A lead screw pushes the load port's docking saddle 70 mm back and forth. We need the piece that joins its nut to the saddle.

Take x from the screw's axis, y backwards from the saddle's front edge and z from the saddle's flat underside.

- The screw's axis lies at z -15. The nut's flange seats at y 0, facing forward. It is 22 across, with two M3 clearance holes at x ±8. Its sleeve is 10.2 in diameter and reaches back 11.5.
- The saddle has holes for M4 screws from above at x ±10, y 7.
- Below z -13 the piece travels in a slot 34 wide. At the docked end, the slot stops at y 18.
- Under the slot, from z -25 down, the lift motor's flange stands behind the piece at the docked end. The motor's own slots let the flange stand anywhere from y 13 to 18, but its tensioned belt sets it at about y 15.3.

The drive is limited to 145 N, either way. The space is closed and dry. We build 600 ports a year, with one such piece in each.

The nut pushes 15 mm below the saddle, so the bracket must resist tipping as well as thrust. It is a solid block, 30 wide, 27 high and 14 thick, with its two M4 screws in the middle of the thickness. Tipping turns it about an edge 7 mm from them: 145 × 15 / 7 = 311 N, or about 155 N a screw, which is little for M4.

The 14 mm also hold the nut's whole 11.5 sleeve and stay 4 short of the slot's end. The block's lowest 2 mm reach out under the slot, where the lift motor is nearer: about 1.3 is left there. With its belt off, the motor can slide 1 mm into the block's way, so push it back before the saddle docks. The width covers the 22 flange and leaves 2 on each side in the slot.

Aluminium 6061-T6 is ample for this load. The block is milled, with a plain 10.3 bore for the sleeve, and then anodised. The nut's M3 threads run right through. The M4 holes end about 4 above them, so the two pairs don't meet.

CAD program (build123d, mm):

```python
"""Nut bracket. Hangs the lead nut under the saddle.

Here y 0 lies 58 behind the saddle's front edge, and z 0 lies 55 above its underside.
"""

from typing import NamedTuple
from build123d import *

RIGHT = (1, 0, 0)
BACK = (0, 1, 0)
FRONT = (0, -1, 0)
UP = (0, 0, 1)
DOWN = (0, 0, -1)
SIDES = (-1, 1)
CUT = Mode.SUBTRACT
LOAD_HEIGHT = 900
SADDLE_FRONT = -58
SADDLE_BOTTOM = -55
SADDLE_TOP = -45
DOCK_SCREW_Z = 830
NUT_BRACKET_T = 14
LATCH_Y = 30
LATCH_SCREW_Z = -8
LATCH_NUT_X = 26
NUT_HOLES = (-8, 8)
NUT_BORE = 10.3
NUT_FLANGE_T = 3.5


def frame_at(origin, z, x=None):
    """A place whose z axis points along z."""
    return Plane(origin, x_dir=x or (BACK if z[0] else RIGHT), z_dir=z).location


HERE = Pos()
CAP = "ISO4762"
PITCH = {2.5: 0.45, 3: 0.5, 4: 0.7, 5: 0.8, 6: 1, 8: 1.25, 10: 1.5}


class Screws(NamedTuple):
    """A set of like screws: the way they point, where their heads bear, and the places at which the set stands."""
    name: str
    kind: str
    d: float
    length: float
    way: tuple
    seats: list
    places: list = (HERE,)

    @property
    def copies(self):
        return [f"{self.name}-{k + 1}" for k in range(len(self.seats) * len(self.places))]


NUT_BRACKET_SCREWS = Screws("Nut bracket screw", CAP, 4, 12, DOWN, [(s * 10, SADDLE_FRONT + NUT_BRACKET_T / 2, SADDLE_TOP - 4.5) for s in SIDES])
DOCK_NUT, LATCH_NUT = frame_at((0, SADDLE_FRONT, DOCK_SCREW_Z - LOAD_HEIGHT), FRONT), frame_at((LATCH_NUT_X, LATCH_Y, LATCH_SCREW_Z), RIGHT)
DOCK_NUT_SCREWS, LATCH_NUT_SCREWS = (Screws(f"{name} nut screw", CAP, 3, 10, DOWN, [(x, 0, NUT_FLANGE_T) for x in NUT_HOLES], [place]) for name, place in (("Dock", DOCK_NUT), ("Latch", LATCH_NUT)))


def outline(*corners):
    """A sketch through corners (u, v) or (u, v, radius)."""
    with BuildSketch(mode=Mode.PRIVATE) as sketch:
        Polygon(*[corner[:2] for corner in corners], align=None)
        for u, v, radius in (corner for corner in corners if len(corner) == 3 and corner[2]):
            fillet(sketch.vertices().sort_by_distance((u, v, 0))[0], radius)
    return sketch.sketch


def rect(u0, u1, v0, v1, radius=0):
    return outline((u0, v0, radius), (u1, v0, radius), (u1, v1, radius), (u0, v1, radius))


def prism(sketch, axis, start, end, mode=Mode.ADD):
    """Extrudes a sketch along x (drawn in y, z), y (x, z) or z (x, y)."""
    plane, way = {"x": (Plane.YZ.offset(start), RIGHT), "y": (Plane.XZ.offset(-start), BACK), "z": (Plane.XY.offset(start), UP)}[axis]
    extrude(plane * sketch, end - start, dir=way, mode=mode)


def rounds(starts, way, d, length, mode=Mode.ADD):
    add([Solid.make_cylinder(d / 2, length, Plane(start, z_dir=way)) for start in starts], mode=mode)


def holes(starts, way, d, depth):
    rounds(starts, way, d, depth, CUT)


def seats_of(screws, places=None):
    return [place * frame_at(seat, tuple(-v for v in screws.way)) for place in places or screws.places for seat in screws.seats]


def tap(screws, places=None, through=0):
    """Tapped holes for a set of screws: two pitches past their tips and drilled two more, or on through."""
    pitch = PITCH[screws.d]
    for d, depth in ((screws.d, screws.length + 2 * pitch + through), (screws.d - pitch, screws.length + 4 * pitch)):
        add([Solid.make_cylinder(d / 2, depth, Plane(seat).offset(-depth)) for seat in seats_of(screws, places)], mode=CUT)


with BuildPart() as piece:
    prism(rect(-15, 15, DOCK_NUT.position.Z - 12, SADDLE_BOTTOM), "y", SADDLE_FRONT, SADDLE_FRONT + NUT_BRACKET_T)
    holes([DOCK_NUT.position], BACK, NUT_BORE, NUT_BRACKET_T)
    tap(DOCK_NUT_SCREWS, through=8)
    tap(NUT_BRACKET_SCREWS)

result = piece.part
```
